One side of a streamlined cover for the tilting rotor head at a boom's rear end. Origin at the rotor's pivot; x towards the servo, y along the boom towards the wing, z to the ground.
- Closes against its opposite half at x 0.
- Covers a fork cheek (outer face at x 17) and a servo that reaches x 24 between y 70 and 110.
- Boom: 30 mm tube, starting at y 142.
- M3 threads in the cheek at (y 44, z 0) and (124, 8).
- The motor's blade, 6 mm thick and 16 wide, swings in the middle plane, from 10 degrees boomward of straight down to 95 degrees, away from the boom.
- A cable gland M12 × 1.5 with 15 mm flats, screwed into the cheek, leaves sideways at y 18. The motor's three 3 mm cores run out through its 7 mm bore and loop back to the motor; their 5.5 mm plugs are fitted inside, after threading.
- A speed controller inside needs air.
- Low drag at 25 m/s; removable for service.
- 200 a year, painted.

It carries only air load, so a thin shell is enough. Its double curves and inner bosses suit PA12 powder printing, which needs no mould.

The servo sets the width: 24 mm, 1.2 free and a wall of about 1.3 make 26.5 mm. From there the shape closes to a rounded nose 33 mm beyond the pivot, and tapers the other way until it hugs the boom at y 192 with a 30.3 mm bore.

The slot for the blade is 3.6 mm wide on this half. It runs from the underside round the nose to z -13 and boomward to y 14, which clears the blade at both ends of its swing.

Two 9 mm bosses stand on the cheek. The screw heads sit in them at x 21.5, below the surface, over 4.5 mm of solid nylon. An 18.5 mm hole lets the gland through. It is closed round the motor's cores, so for service this half slides out along them and hangs there. To take it right away, unplug the cores, unscrew the gland from the cheek, slide it back along them and draw the plugs out one at a time: a 5.5 mm plug beside two 3 mm cores needs 8.7 mm, too much for the gland's 7 but not for the 10.4 within the cheek's thread. The gland, 17.3 mm over its corners, and the plugs then pass this half's hole. Half of a 32 × 30 mm vent opens the underside at y 100, and with the slot it gives the air a way through.

The model, in CadQuery:

```python
"""Rear servo fairing."""

import math
import cadquery as cq

PRINT_WALL = 1.4
BOOM_D = 30
HEAD = ((-33, 2, -2, 0, 2, 2, 2), (-30, 9, -9, 0, 9, 2.1, 2.1), (-22, 16.5, -15, 0, 15, 2.4, 2.4), (-10, 21, -19, 0, 19, 2.8, 2.8),
        (15, 24.5, -23, 0, 23, 3, 3), (60, 26.5, -26, 0, 26, 3.2, 3.2), (105, 26.5, -26, 0, 26, 3.2, 3.2))
REAR_HEAD = (*HEAD, (140, 24.5, -23, 0, 23, 2.6, 2.6), (170, 19, -18.5, 0, 18.5, 2.1, 2.1), (192, 16.6, -16.6, 0, 16.6, 2, 2))
REAR_VENT, VENT = 100, (32, 30)
SERVO_CHEEK = (11, 6, 31)
FAIRING_SCREWS = ((44, 0), (124, 8))
FAIRING_SEAT = 21.5
LEAD_Y = 18
GLAND_FLATS = 15
CRADLE_T = 6


def solve(f, value, low, high):
    """Where the rising function f reaches value."""
    for _ in range(22):
        mid = (low + high) / 2
        low, high = (mid, high) if f(mid) < value else (low, mid)
    return (low + high) / 2


def fairing_curve(rows):
    """Steps and slopes of a smooth curve through rows that never overshoots them."""
    steps = [math.hypot(b[0] - a[0], max(abs(v - u) for u, v in zip(a[1:5], b[1:5]))) for a, b in zip(rows, rows[1:])]
    rates = [[(v - u) / h for u, v in zip(a, b)] for a, b, h in zip(rows, rows[1:], steps)]
    inner = ([2 * p * q / (p + q) if p * q > 0 else 0 for p, q in zip(a, b)] for a, b in zip(rates, rates[1:]))
    return steps, [rates[0], *inner, rates[-1]]


STEPS, SLOPES = fairing_curve(REAR_HEAD)


def along(s):
    """The row that lies s along that curve."""
    k = 0
    while k < len(STEPS) - 1 and s > STEPS[k]:
        s, k = s - STEPS[k], k + 1
    t, h = s / STEPS[k], STEPS[k]
    a, b, c, d = (1 + 2 * t) * (1 - t) ** 2, t * (1 - t) ** 2 * h, t * t * (3 - 2 * t), t * t * (t - 1) * h
    return [a * u + b * p + c * v + d * q
            for u, v, p, q in zip(REAR_HEAD[k], REAR_HEAD[k + 1], SLOPES[k], SLOPES[k + 1])]


def hull_point(s, turn, inset=0.0):
    """A point of the hull, turn radians above its widest line, moved inset along the inward normal."""

    def on(s, turn):
        y, w, bottom, mid, top, below, above = along(s)
        c, v = math.cos(turn), math.sin(turn)
        h, n = (top - mid, above) if v > 0 else (mid - bottom, below)
        r = (abs(c / w) ** n + abs(v / h) ** n) ** (-1 / n)
        return r * c, y, mid + r * v

    p = on(s, turn)
    if not inset:
        return p
    u, v = ([b - a for a, b in zip(p, q)] for q in (on(s + 0.01, turn), on(s, turn + 0.0001)))
    normal = [u[i - 2] * v[i - 1] - u[i - 1] * v[i - 2] for i in range(3)]
    normal[0] *= abs(p[0]) > 1e-6  # the seam stays in the middle
    return tuple(a - inset * n / math.hypot(*normal) for a, n in zip(p, normal))


def hull(y0, y1, inset=0.0):
    """The solid inside the hull from y0 to y1, inset from its outer face."""
    length, half = sum(STEPS), 12
    s0, s1 = (solve(lambda s: hull_point(s, 0, inset)[1], y, 0, length) for y in (y0, y1))
    count, rings = min(max(round((s1 - s0) / (half / 2)), 3), 40), []
    for k in range(count + 1):
        s = s0 + (s1 - s0) * k / count
        y, side = y0 if k == 0 else y1 if k == count else hull_point(s, 0, inset)[1], []
        for turn in (math.pi * (i / half - 0.5) for i in range(half + 1)):
            here = solve(lambda s: hull_point(s, turn, inset)[1], y, max(s - 8, 0), min(s + 8, length)) if inset else s
            x, _, z = hull_point(here, turn, inset)
            side.append((x, y, z))
        ring = [cq.Vector(*p) for p in side + [(-x, y, z) for x, y, z in side[-2:0:-1]]]
        keel = [(ring[1] - ring[-1]) * 0.5, (ring[0] - ring[-2]) * 0.5]
        edge = cq.Edge.makeSpline(ring, tangents=keel, periodic=True, parameters=list(range(len(ring) + 1)), scale=False)
        rings.append(cq.Wire.assembleEdges([edge]))
    return cq.Workplane(obj=cq.Solid.makeLoft(rings))


SERVO_IN = SERVO_CHEEK[0]
SERVO_OUT = SERVO_IN + SERVO_CHEEK[1]

# The rear head is the front one turned over, so its underside is +z.
y0, y1, slot = REAR_HEAD[0][0], REAR_HEAD[-1][0], CRADLE_T / 2 + 0.6
cheek = cq.Workplane("YZ", origin=(SERVO_OUT, 0, 0))

bosses = cheek.pushPoints(FAIRING_SCREWS).circle(9 / 2).extrude(40 - SERVO_OUT)
room = hull(y0 + PRINT_WALL + 0.1, y1 - 2, PRINT_WALL - 0.1).cut(bosses)

boom = cq.Workplane("XZ", origin=(0, y1 + 1, 0)).circle((BOOM_D + 0.3) / 2).extrude(6)
cradle = (
    cq.Workplane("XY")
    .box(2 * slot, 14 - (y0 - 1), 53, centered=(True, False, False))
    .translate((0, y0 - 1, -13))
)
vent = (
    cq.Workplane("XY", origin=(0, REAR_VENT, 0))
    .box(*VENT, 40, centered=(True, True, False))
    .edges("|Z")
    .fillet(3)
)
gland = cheek.center(LEAD_Y, 0).circle((GLAND_FLATS + 3.5) / 2).extrude(40 - SERVO_OUT)
screws = cq.Workplane("YZ").pushPoints(FAIRING_SCREWS).circle(3.4 / 2).extrude(40)
seats = (
    cq.Workplane("YZ", origin=(FAIRING_SEAT, 0, 0))
    .pushPoints(FAIRING_SCREWS)
    .circle(6.2 / 2)
    .extrude(40 - FAIRING_SEAT)
)

whole = (
    hull(y0, y1)
    .cut(room)
    .cut(boom)
    .cut(cradle)  # the cradle swings here
    .cut(vent)
    .cut(gland)
    .cut(screws)
    .cut(seats)
)

other_half = cq.Workplane("YZ", origin=(0.1, 0, 0)).center(80, 0).rect(300, 100).extrude(-50)
result = whole.cut(other_half)
```
